- Turned by hand to clamp a doorway gate against the jamb; about 1 N·m is needed.
- Datum: the flat bearing face it runs on, 17 mm across, square to the screw's axis.
- It drives a steel sleeve nut, 12 mm across, that passes through its middle and ends 21 mm from the datum. The nut has a hexagon collar, 15 mm across flats, from 3.5 to 8.5 mm. Its thread opens at the far end and must stay clean.
- A rubber pad on the screw comes back to the nut's far end.
- Thrust up to 600 N from the collar toward the datum.
- The closed gate may be 50 mm deep.
- 120,000 a year, at low cost.

Moulding the wheel round the nut saves an assembly step, and the hexagon collar then passes on the torque. Glass-filled PA6 is stiff enough for the 3.5 mm layer that takes the thrust under the collar.

The rim is 43 mm across, inside the 50 mm limit, so 1 N·m needs about 47 N at the edge. It is 11 mm thick and fully rounded, with six scallops 2.5 mm deep for the fingers. They flare toward both faces, so the mould can part at the rim's middle.

A solid wheel would cool slowly and sink. The pad's side is therefore cored into six pockets, leaving a 3 mm floor, about 3 mm of wall at the rim's middle and 2 mm spokes.

An 18 mm hub supports the nut but stops 0.5 mm short of its end. There the mould closes on bare steel, which keeps plastic out of the thread, and the pad stops against the nut.

The model, in CadQuery:

```python
"""Hand wheel. Moulded round the nut; the origin is the middle of the rim, and the hub points to +z."""

import math

import cadquery as cq

EDGE_R = 1
DRAFT = 1
ROOT_R = 0.6
WHEEL_D, WHEEL_T, HUB_D, HUB_L = 43, 11, 18, 9.5
SCALLOPS, SCALLOP_R, SCALLOP_DEPTH, SCALLOP_BLEND = 6, 6, 2.5, 9
BOSS_D, WHEEL_WALL, SPOKE_W = 22, 3, 2  # coring on the pad's side
NUT_D = 12
COLLAR_AF, COLLAR_T, NUT_FLOOR = 15, 5, 3.5  # hexagon in the wheel, and the plastic between it and the bearing face
NUT_PROUD = 0.5  # beyond the hub, so that the mould closes round the nut and away from its thread
COLLAR_Z = NUT_FLOOR - WHEEL_T / 2  # from the wheel's middle

face = WHEEL_T / 2
scallop_pos = WHEEL_D / 2 + SCALLOP_R - SCALLOP_DEPTH

# the room that the nut takes up in the wheel, with two of the collar's corners on the x axis
collar_r = COLLAR_AF / 2 / math.cos(math.radians(30))
collar = [
    (collar_r * math.cos(math.radians(a)), collar_r * math.sin(math.radians(a)))
    for a in range(0, 360, 60)
]
nut = (
    cq.Workplane("XY", origin=(0, 0, -face))
    .circle(NUT_D / 2)
    .extrude(WHEEL_T + HUB_L + NUT_PROUD)
    .union(
        cq.Workplane("XY", origin=(0, 0, COLLAR_Z))
        .polyline(collar)
        .close()
        .extrude(COLLAR_T)
    )
)

# waisted, so that each scallop flares toward both faces
finger = (
    cq.Workplane("XY")
    .cylinder(WHEEL_T, SCALLOP_R + SCALLOP_BLEND / 2)
    .cut(cq.Workplane(obj=cq.Solid.makeTorus(SCALLOP_R + SCALLOP_BLEND, SCALLOP_BLEND)))
)
fingers = (
    cq.Workplane("XY")
    .polarArray(scallop_pos, 0, 360, SCALLOPS)
    .eachpoint(lambda loc: finger.val().moved(loc))
)

wheel = (
    cq.Workplane("XZ")
    .moveTo(0, -face)
    .lineTo(WHEEL_D / 2 - face, -face)
    .threePointArc((WHEEL_D / 2, 0), (WHEEL_D / 2 - face, face))
    .lineTo(0, face)
    .close()
    .revolve()
    .cut(fingers)
)

pockets = (
    cq.Sketch()
    .circle(WHEEL_D / 2 - WHEEL_WALL)
    .circle(BOSS_D / 2, mode="s")
    .parray(scallop_pos, 0, 360, SCALLOPS)
    .circle(SCALLOP_R + WHEEL_WALL, mode="s")
    .reset()
    .rect(WHEEL_D, SPOKE_W, angle=0, mode="s")
    .rect(WHEEL_D, SPOKE_W, angle=60, mode="s")
    .rect(WHEEL_D, SPOKE_W, angle=120, mode="s")
    .reset()
    .vertices()
    .fillet(EDGE_R)
    .reset()
)
wheel = wheel.cut(
    cq.Workplane("XY", origin=(0, 0, face))
    .placeSketch(pockets)
    .extrude(WHEEL_WALL - WHEEL_T, taper=DRAFT)
)
floor = WHEEL_WALL - face
wheel = wheel.edges(
    cq.selectors.BoxSelector(
        (-WHEEL_D, -WHEEL_D, floor - 0.1), (WHEEL_D, WHEEL_D, floor + 0.1)
    )
).fillet(ROOT_R)

hub = cq.Workplane("XY", origin=(0, 0, face)).circle(HUB_D / 2).extrude(HUB_L, taper=DRAFT)
wheel = (
    wheel.union(hub)
    .edges("%CIRCLE")
    .filter(lambda e: e.IsClosed() and abs(e.radius() - HUB_D / 2) < 1e-3)
    .fillet(ROOT_R)
    .edges(">Z")
    .fillet(EDGE_R)
    .cut(nut)
)

result = wheel
```
